A drone of 15 kg stands on two skids, one on each side. Design the skid itself.

- Two leg fittings hold it, centred 68 mm before and behind its middle. Each has a 20.3 mm bore, 44 mm long, and an M4 cross bolt, tilted 20 degrees from level.
- A rubber foot is pushed on each end. It stretches over 20 mm, covers 60 mm of length and adds 6 mm beyond the end.
- Over the feet, the skid must be at least 500 mm long, because the aircraft carries a long spray boom in front.
- Worst landing: the whole weight, 150 N, on the tip of one foot.
- Wet ground, gravel and roof tiles.
- 120 a year.

Bores and feet both ask for a 20 mm round, so this is a length of drawn aluminium tube, sawn, drilled in a jig and anodised. Bends or welded ends would add work and gain nothing here.

I make it 540 mm long, or 552 mm over the feet.

The wall follows from the landing on one tip. The load acts about 180 mm outside the leg fitting: 150 N × 180 mm = 27 N m. A 20 mm tube with a 1 mm wall has a section modulus of 270 mm³, so it sees 100 MPa, well below the yield of 6061-T6.

Two 4.2 mm holes, 136 mm apart, take the cross bolts. They run through the tube at 20 degrees from level, still near the neutral axis when the skid bends up, so they cost it little strength.

CAD program (FreeCAD, mm):

```python
"""Skid, drawn on end: z runs along the tube from its middle, and x along the cross bolts, which lie 20 degrees from level on the drone."""

import FreeCAD as App
import Part
from FreeCAD import Vector

TUBE_WALL = 1
STRUT_Y = 68
STRUT_D = 20
SKID_L = 540
X = Vector(1, 0, 0)
SIDES = (1, -1)


def cross_hole(middle, along, d, across):
    """A hole right through something that is so far across."""
    return Part.makeCylinder(d / 2, across + 2, middle - along * (across / 2 + 1), along)


SKID_HOLES = [cross_hole(Vector(0, 0, s * STRUT_Y), X, 4.2, STRUT_D) for s in SIDES]
d = STRUT_D
length = SKID_L
start = Vector(0, 0, -SKID_L / 2)
wall = TUBE_WALL

part = Part.makeCylinder(d / 2, length, start)
part = part.cut(Part.makeCylinder(d / 2 - wall, length, start))
part = part.cut(SKID_HOLES)

result = part
Part.show(result)
```
